This part joins a gear motor to the housing of a worm drive and also closes the worm's bearing seat, so it takes the worm's thrust of up to 3.7 kN, pushing toward the motor. Everything is centred on the worm's axis: on one side is the motor, 42 mm in diameter, with a pilot 25 mm across and 2.5 mm high, four M4 threads on a 32 mm circle at 45 degrees to the sides, and an 8 mm shaft that passes through into the worm; on the other is the housing's 46 mm square end face, with M4 threads at the corners of a 38 mm square, and a shim of 25 mm bore and 35 mm outside that must lie flat. The motor has to line itself up with the worm, the drive is greased and sheltered, and a year's robots need 120.

The plate is 46 mm square like the housing, and is milled from 5 mm thick 6061-T6.

The motor's screws lie right under the shim, so their heads are countersunk flush on that side. The shaft hole is 23 mm, which supports the full width of the shim between the countersinks, and a recess of 25.1 mm, 2.7 mm deep, takes the motor's pilot.

The four outer screws go in from the motor's side, where their heads just clear the 42 mm body. Their 4.5 mm holes leave 0.25 mm of play all round, so the motor centres itself on the worm before they are tightened.

Each outer screw carries 3,700 / 4 = 925 N. The plate is weakest straight across its middle, parallel to a side, where the pilot's recess leaves 46 - 25.1 = 20.9 mm at full thickness. On either side of that line two screws hold 1,850 N at 19 mm from it, and half the shim's push acts 30 / π = 9.5 mm from it, so bending reaches 1,850 × (19 - 9.5) / (20.9 × 5² / 6) = about 200 MPa, below the 276 MPa at which 6061-T6 yields.

The model, in CadQuery:

```python
"""Large motor plate."""

import cadquery as cq

CLEAR = {4: 4.5}
SUNK_HEAD = 2.24  # ISO 10642 head over the thread's diameter
LEAD_IN = 0.5  # chamfer on seats, spigots and shaft ends

# Planetary gear motor
pilot = 25
pilot_h = 2.5
circle = 32
screw = 4

block = 23  # half the carrier's section, and the worm's height
plate_t = 5
plate_screw = 4
plate_spread = 19
plate_bore = 23

# A flat piece with round corners, standing on z = 0.
plate = (
    cq.Workplane("XY")
    .box(2 * block, 2 * block, plate_t, centered=(True, True, False))
    .edges("|Z")
    .fillet(1)
)

# Seat for the motor's pilot, with a lead-in
plate = (
    plate.faces("<Z")
    .workplane()
    .circle((pilot + 0.1) / 2)
    .cutBlind(-(pilot_h + 0.2))
    .faces("<Z")
    .edges("%CIRCLE")
    .edges(cq.selectors.RadiusNthSelector(-1))
    .chamfer(LEAD_IN)
)

# Bore, plate screws and sunk motor screws
top = cq.Workplane("XY", origin=(0, 0, plate_t))
plate = (
    plate.copyWorkplane(top)
    .hole(plate_bore)
    .copyWorkplane(top)
    .rarray(2 * plate_spread, 2 * plate_spread, 2, 2)
    .hole(CLEAR[plate_screw])
    .copyWorkplane(top)
    .polarArray(circle / 2, 45, 360, 4)
    .cskHole(CLEAR[screw], SUNK_HEAD * screw, 90)
)

result = plate
```
